A robot arm stands on a welded steel stand with four legs. This part joins one leg to the concrete floor.

- Datum: the leg's centre, with x and y pointing outward from the stand.
- The leg is a 100 mm square steel tube, 6 mm thick, welded on upright. The braced stand keeps it from tilting.
- Three M16 bonded anchors at (122, 5), (110, 110) and (5, 122), with 34 mm washers.
- When the arm brakes hard, the leg pulls up with 28 kN.
- The free floor ends 225 mm outward from the datum in x and y.
- The same part must serve all four corners.
- Dusty hall, indoors. 2000 a year.

The anchors lie outside the leg on two sides, so the part is a plate that bends between leg and anchors. I make it from S235, which welds to the leg, and laser-cut it with its holes.

Each anchor takes 28 / 3 = 9.3 kN. Two of them pull beyond the leg's outer face, at 72 and 60 mm. That is 1.23 kNm across a section 230 wide. At 15 mm thick the stress is about 143 MPa, under the 235 of the steel.

The plate is 230 mm square and sits 40 mm outward from the leg in both directions. That leaves a 25 mm ledge for the weld on the inner sides. The outer corner is cut off at 45 degrees, which still leaves 32 mm from the middle anchor's centre to the edge, about as much as the others have.

The 18 mm holes allow for drilling errors in the concrete. The plate is symmetrical about its diagonal, so it fits every corner by turning. It is painted with the stand.

The model, in build123d:

```python
"""Foot. The origin is the plate's centre, on the floor; the leg's centre is at (-40, -40)."""

import math
from typing import NamedTuple
from build123d import *

PITCH = {3: 0.5, 4: 0.7, 5: 0.8, 6: 1, 8: 1.25, 10: 1.5, 12: 1.75, 14: 2, 16: 2, 20: 2.5}
FOOT_WIDE = 230
FOOT_THICK = 15
X, Y, Z = Vector(1, 0, 0), Vector(0, 1, 0), Vector(0, 0, 1)


def on(at, way):
    """The plane through a point that looks one way; its x is toward X, or Y if it looks along X."""
    toward = Y if abs(way.X) > 0.9 else X
    return Plane(origin=at, x_dir=toward - way * toward.dot(way), z_dir=way)


def outline(*corners):
    """A face through corners (x, y) or (x, y, radius)."""
    points, edges, ends = [Vector(c[0], c[1]) for c in corners], [], []
    for k, (corner, p) in enumerate(zip(corners, points)):
        a, b = (points[k - 1] - p).normalized(), (points[(k + 1) % len(points)] - p).normalized()
        if len(corner) < 3:
            ends.append((p, None, p))
            continue
        half = math.acos(a.dot(b)) / 2
        back = corner[2] / math.tan(half)
        ends.append((p + a * back, p + (a + b).normalized() * corner[2] * (1 / math.sin(half) - 1), p + b * back))
    for (start, middle, end), following in zip(ends, ends[1:] + ends[:1]):
        if middle is not None:
            edges.append(Edge.make_three_point_arc(start, middle, end))
        if (following[0] - end).length > 1e-6:
            edges.append(Edge.make_line(end, following[0]))
    return Face(Wire(edges))


def oblong(x0, x1, y0, y1, r):
    return outline((x0, y0, r), (x1, y0, r), (x1, y1, r), (x0, y1, r))


def prism(face, plane, long):
    return Solid.extrude(plane * face, plane.z_dir * long)


def spun(*corners, at=(0, 0, 0), way=Z):
    """A solid of revolution from corners (radius, height) or (radius, height, fillet)."""
    return Solid.revolve(on(at, way).location * (Plane.XZ * outline(*corners)), 360, Axis(at, way))


class Seat(NamedTuple):
    """A round face or bore: its floor's centre, the way it opens, its diameter and depth, and what is left in its middle."""
    at: tuple
    way: Vector
    d: float
    deep: float
    middle: float = 0
    lead_in: float = 0

    def solids(self):
        r, c = self.d / 2, self.lead_in
        mouth = [(r, self.deep - c), (r + c + 1, self.deep + 1)] if c else [(r, self.deep)]
        return [spun((self.middle / 2, 0), (r, 0), *mouth, (self.middle / 2, mouth[-1][1]), at=self.at, way=self.way)]


class Pad(NamedTuple):
    """A milled face or pocket with round corners."""
    at: tuple
    way: Vector
    wide: float
    high: float
    deep: float
    corner: float = 11

    def solids(self):
        return [prism(oblong(-self.wide / 2, self.wide / 2, -self.high / 2, self.high / 2, self.corner), on(self.at, self.way), self.deep)]


class Holes(NamedTuple):
    """Drilled, tapped or reamed holes in a face; sink is the diameter and height of a counterbore or spot face above that face."""
    at: tuple
    way: Vector
    spots: list
    d: float
    deep: float
    tapped: bool = False
    sink: tuple = ()
    reamed: bool = False

    @property
    def drill(self):
        """The drill's diameter, and the depth of its full diameter."""
        return (self.d - PITCH[self.d], self.deep + 2.5 * PITCH[self.d]) if self.tapped else (self.d, self.deep)

    def places(self, lift=0):
        return [on(self.at, self.way).location * Pos(u, v, lift) for u, v in self.spots]

    def solids(self):
        d, deep = self.drill
        wall = [(0, -deep - d / 2 * math.tan(math.radians(31 if self.reamed else 20))), (d / 2, -deep)]
        wall += [(d / 2, -self.deep), (self.d / 2, -self.deep)] if self.tapped else []
        wall += [(self.d / 2, 0), (self.sink[0] / 2, 0), (self.sink[0] / 2, self.sink[1])] if self.sink else [(self.d / 2, 1)]
        hole = spun(*wall, (0, wall[-1][1]))
        return [place * hole for place in self.places()]


def machine(features):
    """Cuts faces and bores, then holes."""
    for kinds in ((Seat, Pad), Holes):
        if solids := [solid for f in features if isinstance(f, kinds) for solid in f.solids()]:
            add(solids, mode=Mode.SUBTRACT, clean=False)


def plate(face, thick, holes=(), windows=(), features=()):
    """A flat piece on z = 0; holes are (diameter, spots)."""
    with BuildPart() as piece:
        with BuildSketch():
            add(face)
            for d, spots in holes:
                with Locations(*spots):
                    Circle(d / 2, mode=Mode.SUBTRACT)
            for window in windows:
                add(window, mode=Mode.SUBTRACT)
        extrude(amount=thick)
        machine(features)
    return piece.part


ANCHOR_SPOTS = [(82, -35), (70, 70), (-35, 82)]

h = FOOT_WIDE / 2

result = plate(outline((-h, -h, 10), (h, -h, 10), (h, h - 45, 10), (h - 45, h, 10), (-h, h, 10)), FOOT_THICK, [(18, ANCHOR_SPOTS)])
```
